Background: a camera hangs on one arm, beside it. This member links the arm's elbow to the housing of the tilt motor.

Datum: the mouth of the elbow's socket, measured forward.
- Elbow: clamped socket, 25.04 mm bore, 28 mm deep. M5 lock screws enter from above and below, 14 mm inside the mouth.
- Tilt housing: its mouth is at 68 mm; bonded socket, 25.06 mm bore, 28 mm deep. M5 lock screws enter from the camera's side, 7 and 19 mm inside the mouth.
- All lock screws reach to 7 mm from the member's axis.
- Load: 130 N at 148 mm forward and 123.5 mm to the side.
- A 3.5 mm cable and a 2 mm fibre pass inside.
- If the clamp or the bond fails, the camera must neither fall nor turn.
- 20 a year; rain, -10 to +40 °C.

The load stands off to the side, so this piece is twisted as well as bent: 19 N·m of bending and 16 N·m of torsion at the elbow's mouth. A round tube is good at both, and carries the cables too.

I use drawn 6061-T6 tube, turned outside to 25 mm, with a 21 mm bore. Bending gives 25 MPa and torsion 10 MPa, together about 31 MPa. The length is 28 + 68 + 28 = 124 mm.

Four 5.2 mm holes take the lock screws: two opposite each other, 14 mm from the elbow's end, and two in a row on the camera's side, 103 and 115 mm from that end. They set the tube's angle at assembly and hold it by shape if clamp or bond lets go. All lie inside the sockets, away from the free length.

The screws' tips stand 3.5 mm into the bore. Between the two at the elbow 14 mm stays open, enough for cable and fibre.

The model, in build123d:

```python
"""Roll tube. Lock screws stand through its four holes: they clock it, and hold the camera should a clamp or bond let go.

z runs forward from the tube's end in the elbow, 28 mm behind the mouth of the elbow's socket; y is up, and the camera lies toward -x."""

from math import cos, radians, sin
from build123d import *

LEAD = 0.5  # lead-in chamfer
SHIELD_T = 3
OUTPUT_Z = 48
ARM_TUBE = 25
ARM_TUBE_BORE = 21
TUBE_SOCKET = 28
LOCK_HOLE = 5.2
ROLL_X = -205
TILT_X = 46
ELBOW_NOSE = 52
TILT_LOCKS = (7, 19)  # from the socket's mouth
TILT_TAIL = -80
ELBOW_X = ROLL_X + SHIELD_T + OUTPUT_Z
ROLL_TUBE_L = TILT_X + TILT_TAIL - ELBOW_X - ELBOW_NOSE + 2 * TUBE_SOCKET
HANGING = (Align.CENTER, Align.CENTER, Align.MAX)


def polar(r, angle, z=0):
    return r * cos(radians(angle)), r * sin(radians(angle)), z


def radial(r, angles, z):
    return [Location(Plane(polar(r, a, z), z_dir=polar(1, a))) for a in angles]


def drilled(places, d, depth):
    with Locations(*places):
        Cylinder(d / 2, depth, align=HANGING, mode=Mode.SUBTRACT)


def profile(points):
    """A turned section as (radius, z) from (diameter, z); a third number chamfers that corner."""
    spots, out = [Vector(p[0] / 2, p[1]) for p in points], []
    for k, p in enumerate(points):
        near = (spots[k - 1], spots[(k + 1) % len(spots)])
        out += [spots[k] + (n - spots[k]).normalized() * p[2] for n in near] if len(p) > 2 else [spots[k]]
    return [(v.X, v.Y) for v in out]


def turned(points):
    with BuildSketch(Plane.XZ) as section:
        Polygon(*profile(points), align=None)
    revolve(section.sketch, Axis.Z)


def tube_section(length):
    return [(ARM_TUBE_BORE, 0), (ARM_TUBE, 0, LEAD), (ARM_TUBE, length, LEAD), (ARM_TUBE_BORE, length)]


with BuildPart() as tube:
    turned(tube_section(ROLL_TUBE_L))
    drilled(radial(ARM_TUBE / 2, (90, 270), TUBE_SOCKET / 2), LOCK_HOLE, ARM_TUBE / 2)
    for x in TILT_LOCKS:
        drilled(radial(ARM_TUBE / 2, [180], ROLL_TUBE_L - TUBE_SOCKET + x), LOCK_HOLE, ARM_TUBE / 2)

result = tube.part
```
